The face of a toy robot's head has a clear blue window over two lit eyes. This part is that window, 200,000 a year.

Positions are from the head's centre.

- The face bulges: its surface is 41.5 mm ahead of the centre in the middle and about 29 mm ahead at 40 mm to the side.
- A recess, 2.6 mm deep and parallel to that surface, takes the window. Its outline is a pair of goggles, about 82 x 37 mm and 24 mm high at the bridge.
- Two slots, 7.2 x 1.8 mm, go through the recess's floor at the middle, 9.5 mm above and 11 mm below the centre.
- The eye lamps' domes, 22 mm to each side, stay below the recess's floor.
- The window should look like a raised lens, without sharp edges.
- It must not come off at a pull of 70 N, and must survive falls onto a hard floor.

A clear part on the face of a toy that gets dropped points to polycarbonate. It is moulded in tinted blue, so the colour can't wear off.

The front follows the face, 1.3 mm proud of it, with its edge rounded to 1 mm. The lens is 1.8 mm thick. Filling the recess solid would make it 3.8 mm, which cools slowly and sinks, so only a skirt 1.2 mm wide runs down to the floor. It stops 0.1 mm short to leave room for cement.

The skirt is about 205 mm long, which gives some 245 mm² of cement. A pull of 70 N is then 0.29 N/mm², to be proved by a pull test.

Two tabs, 7 x 1.6 mm, enter the slots with 0.1 mm on each side. They place the window while the cement sets. The side faces of lens and skirt have 0.6 degrees of draft toward the front.

The model, in FreeCAD:

```python
"""Visor."""

import math
import FreeCAD as App
import Part
from FreeCAD import Vector

DRAFT, RIB_DRAFT, RIM_DRAFT = 1, 0.6, 2
WALL = 1.8
RIB = 1.2


def tan(degrees):
    return math.tan(math.radians(degrees))


def spot(u, v, w):
    return Vector(u, -w, v)


def both(half):
    """A whole outline from its right half."""
    return [*half, *((-p[0], p[1]) for p in half[::-1] if p[0])]


def flipped(outline):
    return [(-p[0], p[1]) for p in outline]


def oblong(u0, u1, v0, v1):
    return [(u0, v0), (u1, v0), (u1, v1), (u0, v1)]


def travel(points):
    """The distance run at each of the points."""
    run = [0.0]
    for a, b in zip(points, points[1:]):
        run.append(run[-1] + math.dist(a, b))
    return run


def inset(outline, by):
    """The outline moved inward all round."""
    ring = [Vector(u, v, 0) for u, v in outline]
    turn = math.copysign(1, sum(a.cross(b).z for a, b in zip(ring, ring[1:] + ring[:1])))
    out = []
    for a, b, c in zip(ring[-1:] + ring[:-1], ring, ring[1:] + ring[:1]):
        n1, n2 = (Vector(-d.y, d.x, 0).normalize() * turn for d in (b - a, c - b))
        q = b + (n1 + n2) * (by / (1 + n1.dot(n2)))
        out.append((q.x, q.y))
    return out


def contour(outline, w):
    """Straight lines through the corners (u, v)."""
    return Part.makePolygon([spot(u, v, w) for u, v in outline + outline[:1]])


def curve(outline, w, like=None):
    """One smooth closed curve through the points."""
    like = like or outline
    spline = Part.BSplineCurve()
    spline.interpolate(Points=[spot(u, v, w) for u, v in outline], PeriodicFlag=True, Parameters=travel(like + like[:1]))
    return Part.Wire([spline.toShape()])


def prism(outline, w0, w1, draft=DRAFT, smooth=False):
    """The outline, true at w0, drawn to w1; it narrows on the way by the draft, or widens if that is negative."""
    far = inset(outline, abs(w1 - w0) * tan(draft))
    if smooth:
        wires = [curve(outline, w0), curve(far, w1, outline)]
    else:
        wires = [contour(outline, w0), contour(far, w1)]
    return Part.makeLoft(wires, True, True)


def quarter(a, b, n, steps):
    """Evenly spaced points of a quarter oval from (a, 0) to (0, b), leaning in by the rim's draft. n: 2 an ellipse, 3 full."""
    lean = tan(RIM_DRAFT) * b
    fine = []
    for k in range(201):
        t = k * math.pi / 400
        s = math.sin(t) ** (2 / n)
        fine.append(((a - lean * s) * abs(math.cos(t)) ** (2 / n), b * s))
    run = travel(fine)
    spots = []
    for k in range(steps):
        s = run[-1] * k / steps
        i = sum(r <= s for r in run) - 1
        part = (s - run[i]) / (run[i + 1] - run[i])
        spots.append(tuple(p + (q - p) * part for p, q in zip(fine[i], fine[i + 1])))
    return spots + [(0, b)]


def drum(rows, by=0.0):
    """A smooth body through half ovals (station, from, to, depth, n at from, n at to); by moves its skin inward. Its ends have draft."""
    wires, last = [], len(rows) - 1
    for k, (station, *sizes, n0, n1) in enumerate(rows):
        a, b, inward = rows[max(k - 1, 0)], rows[min(k + 1, last)], 1 - 2 * k / last
        slopes = [(b[i] - a[i]) / (b[0] - a[0]) for i in (1, 2, 3)]
        lo, hi, depth = (size + by * (way * math.hypot(1, m) + m * inward) for size, m, way in zip(sizes, slopes, (1, -1, -1)))
        arc = flipped(quarter((hi - lo) / 2, depth + 1, n0, 7)) + quarter((hi - lo) / 2, depth + 1, n1, 7)[-2::-1]
        points = [spot(station + inward * (by + (w - 1) * tan(DRAFT)), (lo + hi) / 2 + t, w - 1) for t, w in arc]
        spline = Part.BSplineCurve()
        spline.interpolate(Points=points, PeriodicFlag=False, Parameters=[float(i) for i in range(len(points))])
        wires.append(Part.Wire([spline.toShape(), Part.LineSegment(points[-1], points[0]).toShape()]))
    return Part.makeLoft(wires, True, False, False, 8)


GLUE = 0.1
HEAD_OVAL, HEAD_TOP, HEAD_CHIN, HEAD_DEPTH = 52.5, 41, 40, 41.5  # half axes
EAR_X = 47.6
FACE_FULL = (2.5, 2.15)  # below and above the middle
RELIEF = 0.7
HEAD_STATIONS = (RELIEF - EAR_X, -42.5, -36, -26, -14, 0, 14, 26, 36, 42.5, EAR_X - RELIEF)
VISOR = both([(0, 11.1), (7, 12), (13.5, 15.8), (21.5, 17.9), (30, 15.8), (37.5, 9), (40.9, -0.7), (38.7, -9.6), (32.3, -16.4), (22.7, -19.3), (14.6, -17.4), (7.5, -13.7), (0, -12.6)])
VISOR_PROUD, VISOR_POCKET, VISOR_TABS, TAB_WIDE = 1.3, 2.6, ((8.7, 10.3), (-11.8, -10.2)), 7


def head_rows(full):
    oval = lambda x, half, n: half * (1 - abs(x / HEAD_OVAL) ** n) ** (1 / n)
    return [(x, -oval(x, HEAD_CHIN, 2.5), oval(x, HEAD_TOP, 2.25), oval(x, HEAD_DEPTH, 2.2), *full) for x in HEAD_STATIONS]


def skull(by=0.0):
    return drum(head_rows(FACE_FULL), by)


def visor_prism(by, draft, w0=18):
    return prism(inset(VISOR, by), w0, 50, draft, smooth=True)


def make_visor():
    visor = skull(-VISOR_PROUD).common(visor_prism(0, RIB_DRAFT))
    front = min(visor.Faces, key=lambda f: f.CenterOfMass.y)
    visor = visor.makeFillet(1, front.Edges)
    visor = visor.cut(skull(VISOR_POCKET - GLUE))
    visor = visor.cut(skull(WALL - VISOR_PROUD).common(visor_prism(RIB, RIB_DRAFT)))
    tabs = [prism(oblong(-TAB_WIDE / 2, TAB_WIDE / 2, *z), 40.4, 34.5) for z in VISOR_TABS]
    return visor.fuse(tabs).removeSplitter()


result = make_visor()
Part.show(result)
```
